Four pillars hold an instrument's mechanism deck 86.5 mm above its base. When the side walls are off for service they are its only support. The deck and what it carries weigh about 25 N, and a fitter may push it sideways with 20 N, which should move it by less than 0.1 mm. On the pillar's axis, an M3 x 12 screw comes up through 3.3 mm of base metal and another comes down through the 6 mm deck. The room is clean and dry. With 200 instruments a year, 800 pillars are needed.

Sideways stiffness matters here, since 25 N shared by four pillars is nothing in compression. A 6 mm steel bar has I = π x 6⁴ / 64 = 64 mm⁴. With both ends held square, one pillar gives 12 x 193,000 x 64 / 86.5³ = 229 N/mm. Four of them move about 0.02 mm under 20 N.

The bar is cold-drawn 303 stainless, which cuts freely and needs no plating. Its outside is only brushed. It is sawn, faced to 86.5 mm and tapped on the lathe, and equal facing keeps the deck level.

The lower screw enters by 8.7 mm and the upper by 6. Both ends are threaded 10 deep, so the pillar can go in either way up. The M3 thread leaves a 1.5 mm wall.

The part in CadQuery (millimetres):

```python
"""Deck post."""

import cadquery as cq

PITCH = {2: 0.4, 2.5: 0.45, 3: 0.5, 4: 0.7, 5: 0.8, 8: 1}  # M8 is fine
BASE_T = 6.5
DECK_MID, DECK_T = 96, 6
DECK_POST_D = 6
DECK_POST_THREAD = 10
DECK_Z = DECK_MID - DECK_T / 2


def tapped(d, depth):
    """A tapped hole with its drill point, going up from the origin."""
    core = d - PITCH[d]
    drilled = depth + 3 * PITCH[d]
    return (
        cq.Workplane("XZ")
        .polyline([
            (0, 0),
            (d / 2, 0),
            (d / 2, depth),
            (core / 2, depth),
            (core / 2, drilled),
            (0, drilled + 0.3 * core),
        ])
        .close()
        .revolve(360, (0, 0, 0), (0, 1, 0))
    )


tall = DECK_Z - BASE_T
thread = tapped(3, DECK_POST_THREAD)
post = (
    cq.Workplane("XY")
    .circle(DECK_POST_D / 2)
    .extrude(tall)
    .cut(thread)
    .cut(thread.mirror("XY").translate((0, 0, tall)))
)

result = post
```
